- Joins the two sides of a drone's landing gear and carries one end of its equipment rails.
- Datum: the bar's middle; x along it, z up.
- At each end it meets an 18 mm leg tube of 6061. The leg axes cross the bar's line at x = ±184.8 and run down along (±0.146, 0.462, -0.875).
- Two level 12 mm rails butt against its side at x = ±56, square to it. They carry under 1 kg between two such bars.
- Landing: each leg brings 69 N per g, acting 31 mm outside the joint.
- The gear is joined for good, then heat-treated and coated as one.
- 400 needed yearly.

Landing loads try to spread the legs. If the leg above the joint took nothing, the bar would see 69 N x 31 mm = 2.1 N m per g. A 16 mm tube with a 1.5 mm wall has 227 mm³, so that is 9.4 MPa per g, and about 12 where the vent hole weakens it. The rail load is small beside it.

The material is 6061 tube like the legs, so that the welded gear can be aged as one. The tube is sawn, and both ends are coped to 18 mm along the slant of the legs, which sets the span and the angle in the welding jig. At 16 mm the bar is narrower than the leg, so the weld can run all round the joint. The rails only butt against it, and need no holes.

Both ends are closed by welding, so a 3 mm hole in the middle of the underside lets hot air out, and later water.

CAD program (build123d, mm):

```python
"""Cross bar."""

import math
from build123d import *

TANK_X = 170
TANK_WAIST = 347
TANK_FLOOR = 282
TANK_EDGE = 12
SUMP_X = 36
LEG_D = 18
LEG_AT = 160
KNEE_Z = 348
SPLAY = 9.5
RAKE = 27.5
BAR_D = 16
BAR_WALL = 1.2
CROSS_WALL = 1.5
RAIL_D = 12
RAIL_WALL = 1.2
CROSS_BAR_Z, VENT, COPE_SHORT = 200, 3, 3


def sin(degrees):
    return math.sin(math.radians(degrees))


def cos(degrees):
    return math.cos(math.radians(degrees))


def rod(diameter, low, high, at=Plane.XY):
    """A round body on that plane's z, from low to high."""
    return Solid.make_cylinder(diameter / 2, high - low, at.offset(low))


def spun(points, at=Plane.XY):
    """The body of a half section of (radius, height) about that plane's z."""
    face = Face(Wire.make_polygon([at.from_local_coords((r, 0, z)) for r, z in points]))
    return Solid.revolve(face, 360, Axis(at.origin, at.z_dir))


def into(origin, way):
    return Plane(origin, z_dir=way)


def bore(origin, way, diameter, depth, lead=0):
    """The room of a flat-bottomed hole, with a lead-in chamfer at its mouth."""
    r = diameter / 2
    return spun([(0, 0), (r + lead, 0), *([(r, lead)] if lead else []), (r, depth), (0, depth)], into(origin, way))


def cut(*rooms):
    add(list(rooms), mode=Mode.SUBTRACT)


LEG_DOWN = Vector(sin(SPLAY), 0, -cos(SPLAY))
LEG_WAY = LEG_DOWN * cos(RAKE) + Vector(0, sin(RAKE), 0)


def on_leg(z):
    """The far right leg's axis at that height."""
    return Vector(LEG_AT, LEG_AT, KNEE_Z) + LEG_WAY * ((z - KNEE_Z) / LEG_WAY.Z)


CORE_X = TANK_X - TANK_EDGE
CORE_FLOOR = TANK_FLOOR + TANK_EDGE


def slope(low, high):
    """Along and outward on a funnel face between two points of the tank's core."""
    along = (Vector(high) - Vector(low)).normalized()
    return along, (along * along.Z - Vector(0, 0, 1)).normalized()


CRADLE = slope((SUMP_X, 0, CORE_FLOOR), (CORE_X, 0, TANK_WAIST))[1]
SIDE_BAR_Z = KNEE_Z + LEG_WAY.Z * (TANK_EDGE + BAR_D / 2 - CRADLE.dot(Vector(LEG_AT - CORE_X, 0, KNEE_Z - TANK_WAIST))) / CRADLE.dot(LEG_WAY)


def bar_data(kind):
    """A coped bar along x: diameter, wall, half its span, and the way and diameter of the tube that its +x end meets."""
    return {"side": (BAR_D, BAR_WALL, on_leg(SIDE_BAR_Z).Y, Vector(LEG_WAY.Y, -LEG_WAY.X, LEG_WAY.Z), LEG_D),
            "cross": (BAR_D, CROSS_WALL, on_leg(CROSS_BAR_Z).X, LEG_WAY, LEG_D),
            "rail": (RAIL_D, RAIL_WALL, on_leg(CROSS_BAR_Z).Y, Vector(0, 1, 0), BAR_D)}[kind]


def bar_copes(kind):
    _, _, half, way, _ = bar_data(kind)
    return [into((s * half, 0, 0), (s * way.X, way.Y, way.Z)) for s in (1, -1)]


kind = "cross"

diameter, wall, half, _, met = bar_data(kind)
with BuildPart() as bar:
    add(rod(diameter, COPE_SHORT - half, half - COPE_SHORT, Plane.YZ))
    cut(rod(diameter - 2 * wall, -half, half, Plane.YZ))
    cut(*[rod(met, -30, 30, axis) for axis in bar_copes(kind)])
    cut(bore((0, 0, -diameter), (0, 0, 1), VENT, diameter))

result = bar.part
```
